One gear of a miniature servo turns on a short fixed axle directly above the motor's spinning pinion. This is that axle. Heights are from the top of the aluminium bridge it stands on.

- Bridge: 0.55 mm thick, with a 0.61 mm through hole. The motor pinion spins below height −0.7 and must not be touched.
- Gear: hardened steel, 1.9 mm long, bore 0.61 mm with a 0.08 mm chamfer below. Its lower face must run at height 0.2 with 0.05 mm of play beneath.
- Cover: underside at 2.15, with a 0.61 mm blind hole 1.35 mm deep to the drill's point.
- Load at stall: about 19 N sideways at height 1.45.
- It must go in and lift out by hand, and stay put while the gears are stacked on the open deck.
- 10,000 a year.

A plain pin would drop through the bridge onto the motor pinion. This one has a collar, 1.1 mm across and 0.15 mm thick, which stands on the bridge. The collar also carries the gear at its height, and it is wide enough to support the face outside the bore's chamfer.

Cold heading forms the collar from wire and suits 10,000 a year. The 420 stainless steel is then hardened and ground to 0.6 mm, so the pin slips into both holes with 0.01 mm of play.

The foot is 0.5 mm long: nearly the full bridge, and 0.2 mm clear of the pinion. The upper end reaches 3.15 mm, so 1 mm of it sits in the cover.

Held at both ends, the pin sees 19 × 1.45 × 0.7 / 2.15 = 9 N mm, or about 420 MPa in bending, which hardened steel carries. Both ends are chamfered by 0.08 mm to find their holes.

The part in CadQuery (millimetres):

```python
"""Stub pin."""

import cadquery as cq

BORE_CHAMFER = 0.08
STUB_D, STUB_L, STUB_FOOT, STUB_COLLAR_D, STUB_COLLAR_T = 0.6, 3.15, 0.5, 1.1, 0.15  # pin of gear 2: it stands on its collar, a slip fit in bridge and cover

pin = (
    cq.Workplane("XY")
    .workplane(offset=-STUB_FOOT)
    .circle(STUB_D / 2)
    .extrude(STUB_FOOT + STUB_L)
    .edges("%CIRCLE")
    .chamfer(BORE_CHAMFER)
)
collar = cq.Workplane("XY").circle(STUB_COLLAR_D / 2).extrude(STUB_COLLAR_T)

result = pin.union(collar)
```
